A pool cleaner's mesh bag has a flat mouth, shut by a springy U-shaped closure that swings over its edge. Design the strip on the bag that the closure snaps onto. 40,000 a year.

The strip is sewn to a polyester band, 118 × 19 × 0.8. Datum: the band's outer face, the middle of its length, and a line 6 mm below the mouth's edge; y points to that edge. A strap begins at x 50. The closure's leg is 100 long and 1.5 thick, reaches from the edge down to y −7, and at rest would lie 2.6 above the band. It swings about a pivot that runs along x, at y 0 and 7.8 behind the band's outer face. It should be sprung out a little, to press the mouth shut. It has windows at x ±38, each 5 wide, from y −1.7 to 4. A thumb opens it with about 20 N. Wet, chlorine, sun.

The leg has to be pushed out to press the mouth shut, so the strip is a bar 3.4 mm high where the leg would rest at 2.6. That springs it by 0.8 mm along nearly its whole length.

Two catches, 4 mm wide and 1 mm high, enter the windows. Toward the mouth's edge they rise gently, at about 29°, so the leg rides up as it comes down. The other face stands at 45°, which holds the leg but lets a firm thumb bring it off. The bar's upper corner is cut away to give the swinging leg room.

A flange, 99 × 15 mm and 1.2 thick, reaches 5.5 mm below the bar. That leaves a clear line for the needle, and the end stops short of the strap.

PP can be stitched through without cracking. It is injection moulded in a UV-stabilised grade, and every face is open to a straight pull.

CAD program (CadQuery, mm):

```python
"""Catch strip."""

import cadquery as cq

CLOSURE_L = 100
CATCH_Y = 38
STRIP_T = 3.4


def sewn_strip():
    # A flange for the stitches. It lies on z = 0, and y = 0 is level with the closure's pivot
    profile = cq.Sketch().rect(CLOSURE_L - 1, 15).vertices().fillet(2)
    return cq.Workplane("XY", origin=(0, -2.5, 0)).placeSketch(profile).extrude(1.2, taper=2)


# A bar that the closure's leg presses on, with two catches
bar = cq.Sketch().rect(CLOSURE_L - 3, 9).vertices().fillet(2)
leg_room = (
    cq.Workplane("YZ")
    .polyline([(1.5, STRIP_T), (4.6, 1.1), (4.6, STRIP_T)])
    .close()
    .extrude(CLOSURE_L, both=True)
)
catch = (
    cq.Workplane("YZ", origin=(CATCH_Y, 0, 0))
    .polyline([(-1.6, STRIP_T), (1.5, STRIP_T), (-0.3, STRIP_T + 1), (-0.6, STRIP_T + 1)])  # 45 degrees off
    .close()
    .extrude(2, both=True)
)

result = (
    cq.Workplane("XY")
    .placeSketch(bar)
    .extrude(STRIP_T, taper=2)
    .cut(leg_room)  # room for the leg to swing
    .union(sewn_strip())
    .union(catch)
    .union(catch.mirror("YZ"))
)
```
